Two of these slide in one 6 mm slot that runs right through a 39 mm rotor, and they divide the first chamber of a vacuum pump. The rotor turns at 1,450 rpm in an iron bore of 50.5 mm, its axis 5.7 mm above the bore's centre, between flat plates 50 mm apart; each vane must follow the bore without meeting its partner, pushed out by two shared springs that are 3.2 mm across, 32 mm long when free and placed 14 mm either side of mid-length. About 1 bar acts across the exposed part, in mineral oil at 70 to 90 °C, and at two in each pump 6,000 are needed a year.

Each vane travels 2 x 5.7 = 11.4 mm. A height of 23 mm keeps half of it in the slot at full reach, and the two inner ends still stay 3 mm apart when the vanes lie level.

Phenolic laminate is light and gentle on the iron it rubs at up to 31 mm x 152 rad/s = 4.7 m/s. It is milled from sawn strip. One bar on the exposed 11.4 mm gives 0.1 x 11.4 x 50 = 57 N, which bends the 5.9 mm blade at the slot's edge with only about 1.1 N/mm².

The vane leans up to 15° to the bore's wall as it turns, so its tip is a full round of 2.95 mm radius and always touches along a line. Thickness and length are each 0.1 mm under the slot and the plates' spacing.

The spring pockets are 3.5 mm wide and 11 mm deep. They end 12 mm from the tip, so they never leave the slot, and the two facing pockets enclose nearly the whole spring and keep it from buckling.

The model, in CadQuery:

```python
"""High vane."""

import cadquery as cq

HIGH_L = 50
VANE_T = 6
VANE_H = 23
VANE_PLAY = 0.1
VANE_POCKET = 11
VANE_HOLE_D = 3.5
HIGH_SPRINGS = (-14, 14)

length = HIGH_L
springs = HIGH_SPRINGS
r = (VANE_T - VANE_PLAY) / 2

blade = (
    cq.Workplane("XY")
    .moveTo(-VANE_H, -r)
    .lineTo(-r, -r)
    .threePointArc((0, 0), (-r, r))
    .lineTo(-VANE_H, r)
    .close()
    .extrude((length - VANE_PLAY) / 2, both=True)
)

pockets = (
    cq.Workplane("YZ", origin=(-VANE_H, 0, 0))
    .pushPoints([(0, z) for z in springs])
    .circle(VANE_HOLE_D / 2)
    .extrude(VANE_POCKET)
)

result = blade.cut(pockets)
```
